This body holds a worm and wheel at 30 mm centres, in grease, on top of a lift; x and y start at the wheel's vertical axis, z at the worm's, which runs along y at x −30. The wheel, 41 across, hangs between a lower cap with a 42 spigot, its flange at z −24 with M3 screws at (±19.5, ±18.5), and an upper cap pressed from inside, 30 across, its 34 flange stopping at z 13. The worm, 25.7 across, enters from the motor's side with bearings 28 x 7 at y −13.5 to −20.5 and 19 x 6 at y 15 to 21, the latter on a 0.3 shim; a motor adapter 43 square, with a 28 spigot, closes y −24 by two M4 screws, at (+16.3, +16.3) and (−16.3, −16.3) in x and z from the worm's axis. A crash pushes the worm endways with 380 N; 200 a year.

Gear contact depends on the 30 mm centres and on the two axes being square, so one solid block carries both lines of bores. It is 6061-T6, 76 x 48 x 48 mm, milled and bored; 200 a year does not pay for a casting tool.

Each line of bores steps down from one side. From below, 42 mm runs up to z 13, then 30 mm goes through the top, so the upper cap seats from inside against 11 mm of metal. From the motor's side come 28, 26.5 and 19 mm in turn, and the worm passes with 0.4 mm all round. The worm's line is set out from the wheel's.

The far end stays closed, so it needs no cap or seal. The tip bearing's shim rests on 2.7 mm of wall; 380 N over π × 19 × 2.7 mm² is about 2.4 MPa. The block reaches x −52 to back the whole adapter. A small port in the front takes the grease.

The part in FreeCAD (millimetres):

```python
"""Gearbox housing."""

import FreeCAD as App
import Part
from FreeCAD import Vector
from math import cos, radians

DOWN = Vector(0, 0, -1)
FRONT = Vector(0, 1, 0)
BACK = Vector(0, -1, 0)


def both(*points):
    """Each point and its mirror image in x."""
    return [(side * x, *rest) for x, *rest in points for side in (-1, 1)]


def level(points, z):
    """Points (x, y) at height z."""
    return [Vector(x, y, z) for x, y in points]


PITCH = {2: 0.4, 3: 0.5, 4: 0.7, 5: 0.8, 6: 1, 8: 1.25, 12: 1}  # coarse, but for M12 x 1
WORM_BEARING = (15, 28, 7)
TIP_BEARING = (8, 19, 6)
BOX_XS = (-52, 24)
BOX_W = 48
HALF = BOX_W / 2
WORM_X = -30
TIP_SEAT = 15
WORM_SEAT = 13.5
WORM_ROOM_D = 26.5
WHEEL_ROOM_D = 42
WHEEL_ROOM_TOP = 13
BOSS_D = 30
SHIM_T = 0.3
PORT_X = 12
CAP_SCREWS = both((19.5, -18.5), (19.5, 18.5))
MOTOR_CIRCLE = 46
CORNER = MOTOR_CIRCLE / 2 * cos(radians(45))
ADAPTER_SCREWS = [(CORNER, CORNER), (-CORNER, -CORNER)]


def holes(points, out, steps):
    """A hole at each point of the face that looks along out; steps are (diameter, depth) from its mouth."""
    tools = []
    for point in points:
        for (d1, start), (d2, end) in zip(steps, steps[1:]):
            if end == start:
                continue
            base = point - out * start
            if d1 == d2:
                tools.append(Part.makeCylinder(d1 / 2, end - start, base, -out))
            else:
                tools.append(Part.makeCone(d1 / 2, d2 / 2, end - start, base, -out))
    return tools


def drill(points, out, d, depth):
    return holes(points, out, [(d, 0), (d, depth)])


def tap(points, out, m, depth):
    """Blind tapped holes, drilled three pitches deeper than their thread."""
    core = m - PITCH[m]
    return holes(points, out, [(m, 0), (m, depth), (core, depth), (core, depth + 3 * PITCH[m])])


part = Part.makeBox(BOX_XS[1] - BOX_XS[0], BOX_W, BOX_W, Vector(BOX_XS[0], -HALF, -HALF))
room = HALF + WHEEL_ROOM_TOP
part = part.cut(holes([Vector(0, 0, -HALF)], DOWN, [(WHEEL_ROOM_D + 1, 0), (WHEEL_ROOM_D, 0.87), (WHEEL_ROOM_D, room),
                                                    (BOSS_D, room), (BOSS_D, BOX_W)]))
near, far = HALF - WORM_SEAT + 0.5, HALF + TIP_SEAT  # the worm is located between the adapter and the shim
floor = far + TIP_BEARING[2] + SHIM_T
part = part.cut(holes([Vector(WORM_X, -HALF, 0)], BACK, [(WORM_BEARING[1] + 0.6, 0), (WORM_BEARING[1], 0.3), (WORM_BEARING[1], near),
                                                         (WORM_ROOM_D, near), (WORM_ROOM_D, far), (TIP_BEARING[1], far),
                                                         (TIP_BEARING[1], floor), (15, floor), (15, floor + 0.5)]))
part = part.cut(tap(level(CAP_SCREWS, -HALF), DOWN, 3, 8.5))
part = part.cut(tap([Vector(WORM_X + x, -HALF, z) for x, z in ADAPTER_SCREWS], BACK, 4, 8))
part = part.cut(drill([Vector(PORT_X, HALF, 0)], FRONT, 4, HALF / 2))  # M4 grease port

result = part.removeSplitter()
Part.show(result)
```
